This arm joins a motor to a quadcopter's body; 12,000 are needed a year. Distances run inward from the motor axis, heights down from the upper plate's top. The root enters between plates at 1.5 and 30 mm, ends at a shoulder just clear of the upper one's edge at 156 mm, and takes M2.5 screws from both sides on an 11 x 20 mm grid centred at 165 mm. The motor sits at height 2.5 on four M3 screws, 19 mm circle. Its three 3 mm leads end in a plug 11.5 x 5.2 x 8 mm, which must meet a board socket at 185 mm, height 23.4, as the arm slides in. A leg holder closes the outer end's underside along a plane 16 mm down at 14 mm inward, rising outward at 16.5°, with one 3 mm screw at the tip. Loads at the motor axis: 14 N thrust; in landing 100 N upward, or 50 N sideways 96 mm down. Hover is 97 turns a second, outdoors.

At 12,000 a year one moulding can combine beam, pad, cable duct and root. PA6-GF30 gives it stiffness.

The beam is a hollow hexagon, widest at the crease where the mould parts. It tapers from 15.6 x 24.3 mm near the root to 12.6 x 20.7 mm near the motor. Landing gives 13.7 N m at the narrow inner end and about 20 MPa, against some 100 MPa.

The plug travels on edge through a 6.2 x 12.5 mm hole in the pad and along the channel. It then drops into a fork on the root, which pushes it into its socket.

Root bosses have 3.5 mm holes for threaded inserts. Motor screw holes are 4.5 mm for brass sleeves, so screw preload does not rest on warm plastic. Two pockets thin the thick shoulder.

I estimate the up-and-down bending mode at 80 Hz once the nylon has taken up moisture, and the sideways one, with about 0.4 of the stiffness, at 50 Hz. Both are under hover speed. Dry from the mould, PA6-GF30 is about 1.5 times as stiff, which lifts the 80 to 98 Hz, right at hover, so the arms must be conditioned before they fly. It needs a tap test.

CAD program (CadQuery, mm):

```python
"""Arm. x runs outward from the motor axis and z up from the upper plate's top, so distances inward and down are negative."""

import math
import cadquery as cq

DRAFT = 0.7
SLOPE = math.tan(math.radians(DRAFT))
PLAY = 0.2  # between a moulding and its neighbour
PILOT = 2.5  # for 3 mm thread-forming screws
LEAD_IN = 0.3
REACH = 235
PLATE_T, ROOM = 1.5, 28.5
CEILING = -PLATE_T
FLOOR = CEILING - ROOM
PLATE_CORNER = 79
ROOT_X, ROOT_HALF, ROOT_TUBE_HALF = 60.5 - REACH, 13.5, 8.3
ROOT_SCREW_R, ROOT_SCREW_PITCH = 70, (11, 20)
INSERT_D = 3.5
INSERT_L = 5
CREASE = -13
BEAM = [(PLATE_CORNER + PLAY - REACH, 13.3, 13.5, 13.2, FLOOR), (-154.3, 13.3, 13.5, 13.2, FLOOR), (-153.4, 12.6, 12.8, 12.5, FLOOR),
        (-152.5, 13.3, 13.5, 13.2, FLOOR), (-149, 11, 11.8, 10, -27.5),
        (-144.5, 8.6, 9.8, 7, -25.6), (-137, 5.2, 7.8, 4.2, -24.3), (-27.5, 4, 6.3, 3.2, -20.7), (-14, 11.3, 11.6, 7.5, -21.4)]
CHANNEL = [(ROOT_X - 9, 5.1, 5.1, 5.1, -2.63, -28.1), (-153, 4.8, 4.8, 4.8, -2.93, -27.6), (-144.5, 4.6, 4.72, 4.3, -3.02, -23.6),
           (-137, 3.9, 4.65, 2.8, -3.1, -22.3), (-27.5, 2.9, 3.68, 2.42, -4.15, -18.7), (-19, 2.8, 3.6, 2.35, -4.25, -18.6)]
ARM_FILLET, PAD_FILLET = 1.1, 0.5  # inside corners; small where the motor's base and the limiters' flanges lie
POD_X, POD_TIP, POD_WALL = BEAM[-1][0], 23.3, 2
ROOT_CORE = [(-154, 6.7), (-149.6, 6.6), (-149.6, 9.5), (-152, 11.2), (-154, 11.2)]
FLARE_CORE, FLARE_ROOF = [(-21.5, 4.1), (POD_X, 6.3), (POD_X + 1, 6.4)], -2.6
POD = [(POD_X, BEAM[-1][2]), (-6, 13.2), (2, 13.5), (11, 12.4), (18, 9.3), (22.4, 5.2)]
SEAM_Z, SEAM_ANGLE = -16, 16.5
PAD_Z, PAD_T = -2.5, 3
POCKET, POCKET_RADII = [(-10.3, 10.3), (9.5, 10.3), (17.5, 7)], (3.4, 12, 3.4)
LEAD_HOLE_X = 13.3
LEAD_HOLE = (6.2, 12.5)
LIMITER_D = 4.5
SHAFT_HOLE = 9.6
PEG_X, PEG_T, PEG_Z, PEG_BLEND = -85.5, 2.6, -33, 6
LUG_X, LUG_HALF, LUG_Z = (LEAD_HOLE_X + LEAD_HOLE[0] / 2, 21.6), 3, -19
TIP_SCREW = (26.05, -10)
TIP_ANGLE = 30
TIP_HOLE = 14
MOTOR_PCD = 19
SPACER_H = 5
BOARD_T = 1.6
ESC_Z = FLOOR + SPACER_H
ESC_TOP = ESC_Z + BOARD_T
MOTOR_SOCKET_R = 37
MR30_L = 13.2
MR30_W = 11.5
PLUG_X = MOTOR_SOCKET_R + MR30_L - REACH
PLUG_L = 8
PLUG_GROOVE = (2, 3.8)
FORK_X, FORK_HALF, FORK_Z, FORK_RAMP, FORK_PLAY = PLUG_X + PLUG_GROOVE[0] + PLAY, 8.1, (-26, -17.5), 2, 0.3


def both_sides(half):
    """A half outline with y > 0, closed by its mirror image."""
    return [*half, *[(x, -y) for x, y in reversed(half)]]


def polygon(points):
    return cq.Wire.makePolygon([cq.Vector(*p) for p in points], close=True)


def skin(wires):
    return cq.Workplane(obj=cq.Solid.makeLoft(wires, True))


def round_corners(wire, radius, chosen):
    """A flat outline with its chosen corners rounded."""
    face = cq.Face.makeFromWires(wire)
    return face.fillet2D(radius, [corner for corner in face.Vertices() if chosen(corner)]).outerWire()


def prism(points):
    """A polygon drawn on the XZ plane, standing out on both sides."""
    return cq.Workplane("XZ").polyline(points).close().extrude(20, both=True)


def drafted_block(x0, x1, half, z, height):
    """A block that narrows from its widest section at z, up or down."""
    return (
        cq.Workplane("XY", origin=((x0 + x1) / 2, 0, z))
        .rect(x1 - x0, 2 * half)
        .extrude(height, taper=DRAFT)
    )


def seam_z(x):
    return SEAM_Z + (x - POD_X) * math.tan(math.radians(SEAM_ANGLE))


def hexagon(x, top, crease, keel, roof, floor):
    return polygon([(x, y, z) for z, y in both_sides([(roof, top), (CREASE, crease), (floor, keel)])])


def pod_outline(half, tip, z):
    """A pod's plan: a straight back, two flanks through the half outline, a blunt tip."""
    left, right = ([cq.Vector(x, way * y, z) for x, y in half] for way in (1, -1))
    steps = list(range(len(half)))
    return cq.Wire.assembleEdges([
        cq.Edge.makeLine(right[0], left[0]),
        cq.Edge.makeSpline(left, parameters=steps),
        cq.Edge.makeThreePointArc(left[-1], cq.Vector(tip, 0, z), right[-1]),
        cq.Edge.makeSpline(right[::-1], parameters=steps),
    ])


def pod_level(z, side, front, back=None):
    """The pad's outline at height z, drawn in at the sides and at the tip."""
    half = [(x - front * max(x, 0) / POD[-1][0], y - side * (1 - (max(x, 0) / POD_TIP) ** 2 / 2)) for x, y in POD]
    return pod_outline([(POD_X, back or half[0][1]), *half[1:]], POD_TIP - front, z)


def lead_channel():
    return skin([round_corners(hexagon(*row), ARM_FILLET, lambda corner: abs(corner.Z - CREASE) > 1) for row in CHANNEL])


def pod_room(wall, top):
    """The hollow under the motor pad."""
    room = skin([pod_level(z, wall + more, wall + more - back).moved(cq.Location(cq.Vector(-back, 0, 0)))
                 for z, more, back in ((top, 0.3, 0.05), (CREASE, 0, 0.15), (-22, -0.2, 0.25))])
    return room.faces(">Z").edges().fillet(PAD_FILLET)


def flare_core(low, high):
    """The hollow in the beam's flared end, open below; the leg holder's tongue closes it."""
    def level(z):
        step = (z - BEAM[-1][4]) * SLOPE
        return polygon([(x + step * (x < POD_X), y, z) for x, y in both_sides([(x, y - step) for x, y in FLARE_CORE])])

    return skin([level(low), level(high)])


def root_core(way):
    """A pocket from below that thins the beam's root on one side."""
    return (
        cq.Workplane("XY", origin=(0, 0, FLOOR))
        .polyline([(x, way * y) for x, y in ROOT_CORE[::way]])
        .close()
        .extrude(FLARE_ROOF - FLOOR, taper=DRAFT)
        .edges("not(<Z or >Z)")
        .fillet(ARM_FILLET)
    )


def plug_nest():
    """The room in the root's fork into which the motor plug is lowered."""
    front, back, half = PLUG_X + PLUG_GROOVE[1] - PLAY, PLUG_X + PLUG_L + PLAY, MR30_W / 2 + FORK_PLAY
    spread = (CREASE - ESC_TOP) * SLOPE
    return drafted_block(front - spread, back + spread, half + spread, CREASE, ESC_TOP - CREASE)


root_end, screw_x = BEAM[0][0], ROOT_SCREW_R - REACH

# Motor pad, cut off on the slant for the leg holder
arm = skin([pod_level(0, 0.3, 0.2), pod_level(CREASE, 0, 0), pod_level(BEAM[-1][4], 3.4, 1, BEAM[-1][3])])
arm = arm.cut(prism([(POD_X, SEAM_Z), (40, seam_z(40)), (40, -50), (POD_X, -50)]))

# Six-sided beam and the root that slides in between the plates as far as its shoulder
arm = arm.union(skin([hexagon(x, top, crease, keel, 0, floor) for x, top, crease, keel, floor in BEAM]))
arm = arm.cut(pod_room(POD_WALL, PAD_Z - PAD_T))
arm = arm.cut(flare_core(BEAM[-1][4] - 1, FLARE_ROOF))
arm = arm.cut(prism([(root_end + 20 * SLOPE, CREASE + 20), (root_end, CREASE), (root_end + 20 * SLOPE, CREASE - 20), (ROOT_X, CREASE)]))
boss = ROOT_HALF - ROOT_SCREW_PITCH[1] / 2 - 0.05
for z, way in ((CEILING, 1), (FLOOR, -1)):
    arm = arm.union(drafted_block(ROOT_X, root_end + 1, ROOT_TUBE_HALF, CREASE, z - CREASE))
    arm = arm.union(drafted_block(root_end - 4, root_end + 1, ROOT_SCREW_PITCH[1] / 2 + 2, CREASE, z - CREASE))
    height = abs(z - CREASE)
    cone = cq.Solid.makeCone(boss, boss - height * SLOPE, height, cq.Vector(0, 0, 0), cq.Vector(0, 0, way))
    arm = arm.union(
        cq.Workplane("XY", origin=(screw_x, 0, CREASE))
        .rarray(*ROOT_SCREW_PITCH, 2, 2)
        .eachpoint(lambda loc: cone.moved(loc), True)
    )
for z, way in ((CEILING, 1), (FLOOR, -1)):
    arm = arm.cut(prism([(ROOT_X, z - way * LEAD_IN), (ROOT_X + 1, z), (ROOT_X, z)]))
    arm = arm.cut(
        cq.Workplane("XY", origin=(screw_x, 0, z))
        .rarray(*ROOT_SCREW_PITCH, 2, 2)
        .circle(INSERT_D / 2)
        .extrude(-way * INSERT_L)
    )
    bore = cq.Solid.makeCone(1.5, 1.3, abs(z - CREASE) - 1, cq.Vector(0, 0, 0), cq.Vector(0, 0, -way))
    arm = arm.cut(
        cq.Workplane("XY", origin=(screw_x, 0, z))
        .rarray(*ROOT_SCREW_PITCH, 2, 2)
        .eachpoint(lambda loc: bore.moved(loc), True)
    )

# Fork that carries the motor plug, so that the arm plugs itself in as it slides home
arm = arm.union(drafted_block(FORK_X, ROOT_X + 1, FORK_HALF, CREASE, FORK_Z[0] - CREASE))
arm = arm.cut(prism([(FORK_X - 1, FORK_Z[1]), (ROOT_X - FORK_RAMP, FORK_Z[1]), (ROOT_X, CREASE), (FORK_X - 1, CREASE + 1)]))
arm = arm.cut(plug_nest())

# Peg under the keel, blended into it
arm = arm.union(
    cq.Workplane("XY", origin=(PEG_X, 0, CREASE - 1))
    .slot2D(13, PEG_T + 0.3, 90)
    .workplane(offset=PEG_Z + 1 - (CREASE - 1))
    .slot2D(6, PEG_T - 0.3, 90)
    .workplane(offset=-1)
    .slot2D(4, PEG_T - 1.2, 90)
    .loft(ruled=True)
)
arm = arm.union(skin([polygon([(PEG_X + x, y, z) for x, y in both_sides([(-long, wide), (long, wide)])])
                      for z, long, wide in ((-21.8, PEG_BLEND + 2, 3.2), (-23.3, PEG_BLEND - 2, 2.8), (-24.6, 2, 2.5), (-26.2, 0.9, 2.2))]))
arm = arm.cut(lead_channel()).cut(root_core(1)).cut(root_core(-1))

# Lug for the tip screw
arm = arm.union(drafted_block(*LUG_X, LUG_HALF, PAD_Z - 1, LUG_Z - (PAD_Z - 1)))

# Pocket for the motor's base, its screw holes and the way down for its leads
pocket = polygon([(x, y, PAD_Z) for x, y in both_sides(POCKET)])
for (x, _), radius in zip(POCKET, POCKET_RADII):
    pocket = round_corners(pocket, radius, lambda corner: abs(corner.X - x) < 0.01)
arm = arm.cut(cq.Workplane(obj=pocket).toPending().extrude(-PAD_Z).faces("<Z").edges().fillet(PAD_FILLET))
arm = arm.cut(
    cq.Workplane("XY", origin=(0, 0, PAD_Z))
    .circle(SHAFT_HOLE / 2)
    .polarArray(MOTOR_PCD / 2, 45, 360, 4)
    .circle(LIMITER_D / 2)
    .extrude(-PAD_T)
)
arm = arm.cut(
    cq.Workplane("XY", origin=(LEAD_HOLE_X, 0, PAD_Z))
    .rect(*LEAD_HOLE)
    .extrude(-PAD_T)
    .edges("|Z")
    .fillet(1)
)

# Tip screw's hole
tip_screw_plane = cq.Plane(
    origin=(TIP_SCREW[0], 0, TIP_SCREW[1]),
    xDir=(0, 1, 0),
    normal=(math.cos(math.radians(TIP_ANGLE)), 0, math.sin(math.radians(TIP_ANGLE))),
)
arm = arm.cut(cq.Workplane(tip_screw_plane).circle(PILOT / 2).extrude(-TIP_HOLE))

result = arm
```
